In a splashproof wall outlet (100,000 a year), this part guides a plug (shroud 56.1 mm, 37 deep, key 6 wide, 4.9 high, bore 56.9 to 58.1) and holds contacts and lid. From the rim's centre, a front insert 45 mm across ends 38.5 mm in, on five feet 7 mm wide round its edge, and a rear one (41.8 mm spigot, 47 mm flange) starts 40.5 mm in; a screw clamps both here against 150 N either way, and a 75 × 85 mm seat with four 3 mm screws on a 60 mm square and a 2 mm gasket crosses the axis 21 mm in, centred 1 mm toward the key and falling back 10° toward the hinge. Opposite the key, a 4.5 mm pin (3.6 mm neck) lies 43 mm off axis, 7.5 mm in, carrying lid knuckles 27.6 mm across and a 14 mm spring of up to 485 N mm; the lid must stop at 110°.

Everything is measured from the plug, so the part is moulded along the plug's axis, in tough flame-retardant PA6. The bore runs from 57.8 mm down to 57.0 mm with draft, inside the allowed range. The key's top is 32.95 mm from the axis, and the keyway's floor is still at 33.5 mm at its deep end.

The inserts clamp a 2 mm ledge, treated as a cantilever 6.7 mm long. An outward pull of 150 N comes through the rear insert's full flange and bends it at about 8 MPa. An inward push comes through the front insert's five feet, 30 N each. With about 15 mm of the ledge's root working behind each foot, that is 30 × 6.7 / (15 × 2² / 6) = 20 MPa, about half the yield stress of moist PA6 (some 40 MPa). A small key on the ledge sets the angle of the contacts.

The flange is 74 × 85 mm, tilted 10° to the collar and cored from behind to 2.5 mm. A 1.3 mm recess inside a 1 mm rim squeezes the gasket by 35%. Two cheeks about 3 mm thick carry the pin, and one is recessed for the pin's staked head. Between them are a grooved seat for the spring's leg and two stops for the lid.

CAD program (CadQuery, mm):

```python
"""Socket body."""

from math import radians, tan
import cadquery as cq

DRAFT, WALL, PLAY = 0.6, 2.5, 0.2
FLANGE_SCREW_D = 3
FLANGE_W, FLANGE_L, FLANGE_T, FLANGE_R, FLANGE_PITCH = 74, 85, 5.5, 7, 60
HEAD_BORE, HEAD_SINK = 7, 2
RIM = 1
LAND = 3.2
GASKET_ROOM = 1.3
COLLAR_TILT, COLLAR_OUT, COLLAR_WALL = 10, 15.5, 2
BORE_D, BORE_DEPTH, KEY_R, KEY_Y = 57.8, 38.5, 3.9, -30  # IEC 60309-2 collar, and keyway for a key 6 wide and 4.9 high
LEDGE_T, LEDGE_D, INDEX_W = 2, 42, 4
HINGE_Y, HINGE_Z, CHEEK_X, CHEEK_T, CHEEK_R, CHEEK_BLEND, PIN_D = 43, -7.5, 17, 3, 5.5, 1, 4.5
NECK_D, STAKE_D, STAKE_T = 3.6, 5.6, 1.2  # the pin's far end
CHEEK = [(22, -1), (22, -22), (35, -22), (56.5, -2.2)]  # y and z; its peak is rounded about the pin
PANEL, PANEL_DEPTH = [(28.5, -2.8), (28.5, -18), (35, -19), (40, -14), (38, -7), (39, -3.2)], 0.6
STOP_Y, STOP_Z, STOP_T, LEG_SEAT_Z, LEG_LIP_Z = 33.2, -5, 3.3, -15, -19  # lid stops and spring seat
KNUCKLE_T = 2.6
LID_POSE = 78
WIRE = 1.6
COIL_R = 6.25
COILS = 12
COIL_PITCH = 1.65
BODY_LEG = 14
SHOULDER_Z = -BORE_DEPTH - LEDGE_T
FRONT = cq.Plane(cq.Location((0, 0, -COLLAR_OUT), (-COLLAR_TILT, 0, 0)))
BACK = cq.Plane(FRONT.toWorldCoords((0, 0, -FLANGE_T)), FRONT.xDir, FRONT.zDir)
SKEW = FLANGE_T * tan(radians(COLLAR_TILT))
HINGE = (0, HINGE_Y, HINGE_Z)
LEG_Y = HINGE_Y - COIL_R - WIRE / 2
WRAP = 360 * COILS + LID_POSE
COIL_L = COIL_PITCH * WRAP / 360
CORNERS = [(x, y) for x in (-FLANGE_PITCH / 2, FLANGE_PITCH / 2) for y in (-FLANGE_PITCH / 2, FLANGE_PITCH / 2)]
FAR = 170


def rounded(base, width, length, radius):
    """A rectangle with round corners, drawn on the given workplane."""
    return base.rect(width - 2 * radius, length - 2 * radius).offset2D(radius)


def post(radius, start, end, draft=DRAFT):
    """A round post or core pin along z that narrows from start to end."""
    tip = radius - abs(end - start) * tan(radians(draft))
    return cq.Solid.makeCone(radius, tip, abs(end - start), cq.Vector(0, 0, start), cq.Vector(0, 0, end - start))


def pad(width, length, start, end, at=(0, 0), radius=0, draft=DRAFT, plane="XY"):
    """A rib, block or pocket along the plane's normal that narrows from start to end."""
    base = cq.Workplane(plane).workplane(offset=start).center(*at)
    outline = rounded(base, width, length, radius) if radius else base.rect(width, length)
    return outline.extrude(end - start, taper=draft)


def keyway(grow, start, end, draft=DRAFT):
    """A groove with straight flanks and a round floor, opposite the hinge."""
    width = 2 * (KEY_R + grow)
    return (
        cq.Workplane("XY", origin=(0, KEY_Y / 2, start))
        .slot2D(-KEY_Y + width, width, 90)
        .extrude(end - start, taper=draft)
    )


def keyed(grow, start, end, draft=DRAFT):
    """The collar's outline with its keyway."""
    return cq.Workplane(obj=post(BORE_D / 2 + grow, start, end, draft)).union(keyway(grow, start, end, draft))


# Everything in front of a plane just under the flange's face
ahead = cq.Workplane(FRONT).workplane(offset=-1).rect(FAR, FAR).extrude(FAR)

cheeks = (
    cq.Workplane("YZ", origin=(-CHEEK_X, 0, 0))
    .polyline(CHEEK)
    .close()
    .extrude(2 * CHEEK_X)
    .edges(">Y")
    .fillet(CHEEK_R)
    .cut(pad(2 * (CHEEK_X - CHEEK_T + PLAY), FAR, -65, -15, plane="XZ"))
)
for face in (CHEEK_X, -CHEEK_X):  # sunk panels
    cheeks = cheeks.cut(
        cq.Workplane("YZ", origin=(face, 0, 0)).polyline(PANEL).close().extrude(PANEL_DEPTH, both=True)
    )
# a grooved seat for the spring's leg, and a stop for each of the lid's heels
cheeks = (
    cheeks
    .union(pad(3.4, 8, -26, -LEG_Y - WIRE - PLAY, (0.9 - COIL_L / 2, LEG_SEAT_Z - 4), plane="XZ"))
    .union(pad(2.4, 4, -26, -LEG_Y - WIRE - PLAY, (-1.3 - COIL_L / 2, LEG_LIP_Z - 2), plane="XZ"))
    .cut(pad(WIRE + 2 * PLAY, 2 * BODY_LEG + 4, -HINGE_Y, -LEG_Y, (-COIL_L / 2, HINGE_Z), plane="XZ"))
)
for x in (CHEEK_X - CHEEK_T - 1.5, -(CHEEK_X - CHEEK_T - 1.5)):
    cheeks = cheeks.union(
        pad(KNUCKLE_T + 1.3, STOP_T, -26, -STOP_Y, (x, STOP_Z + STOP_T / 2 - 0.05), plane="XZ")
    )

rear_outline = rounded(cq.Workplane(BACK), FLANGE_W, FLANGE_L, FLANGE_R).val()
front_outline = rounded(cq.Workplane(FRONT).moveTo(0, -SKEW), FLANGE_W - 0.3, FLANGE_L - 0.3, FLANGE_R).val()
foremost = cq.selectors.DirectionMinMaxSelector(FRONT.zDir)
body = (
    cq.Workplane(obj=cq.Solid.makeLoft([rear_outline, front_outline]))
    .faces(foremost)
    .edges()
    .fillet(0.8)
    .union(keyed(COLLAR_WALL, -0.3, -30, -DRAFT).intersect(ahead))
)
root = body.faces(cq.selectors.ParallelDirSelector(FRONT.zDir)).faces(foremost).val().innerWires()[0]
body = body.newObject(root.Edges()).fillet(1.5)
body = body.union(keyed(COLLAR_WALL, -0.3, 0, 45))  # the collar's bevelled rim

# Gasket recess, coring and the collar's rear half
body = (
    body
    .cut(pad(FLANGE_W - 2 * LAND, FLANGE_L - 2 * LAND, 0, FLANGE_T - WALL, radius=3, draft=12, plane=BACK))
    .union(
        cq.Workplane(BACK)
        .pushPoints(CORNERS)
        .eachpoint(post(HEAD_BORE / 2 + 2.2, FLANGE_T - 1, 0.5, 12), True)
    )
    .cut(pad(FLANGE_W - 2 * RIM, FLANGE_L - 2 * RIM, 0, GASKET_ROOM, radius=FLANGE_R - RIM, draft=12, plane=BACK))
    .union(keyed(COLLAR_WALL, -10, SHOULDER_Z).cut(ahead))
    .union(cheeks.intersect(ahead))
    .cut(keyed(0, 0, -BORE_DEPTH))
    .cut(cq.Workplane(obj=post(LEDGE_D / 2, -BORE_DEPTH, SHOULDER_Z, -DRAFT)))
)
flanks = [f for f in body.faces("|X").vals() if abs(f.Center().x) > CHEEK_X - PLAY]
body = body.newObject(
    [e for f in flanks for e in f.outerWire().Edges() if e.Center().y < STOP_Y]
).fillet(CHEEK_BLEND)
body = body.union(pad(INDEX_W, 4, -BORE_DEPTH, SHOULDER_Z, (0, LEDGE_D / 2)))  # key that puts earth at 6 h

screws = cq.Workplane(FRONT).pushPoints(CORNERS)
body = body.cut(screws.eachpoint(post(HEAD_BORE / 2, 0, -HEAD_SINK, COLLAR_TILT + 1), True))
body = body.cut(
    screws.eachpoint(post(FLANGE_SCREW_D / 2 + PLAY, -HEAD_SINK, -FLANGE_T, -COLLAR_TILT - 1), True)
)

body = (
    body
    .cut(cq.Workplane("YZ", origin=HINGE).circle((NECK_D + PLAY) / 2).extrude(CHEEK_X, both=True))
    .cut(cq.Workplane("YZ", origin=HINGE).circle((PIN_D + PLAY) / 2).extrude(CHEEK_X))
    .cut(
        cq.Workplane("YZ", origin=(-CHEEK_X, HINGE_Y, HINGE_Z))
        .circle(STAKE_D / 2)
        .extrude(STAKE_T, both=True)
    )
)

result = body
```
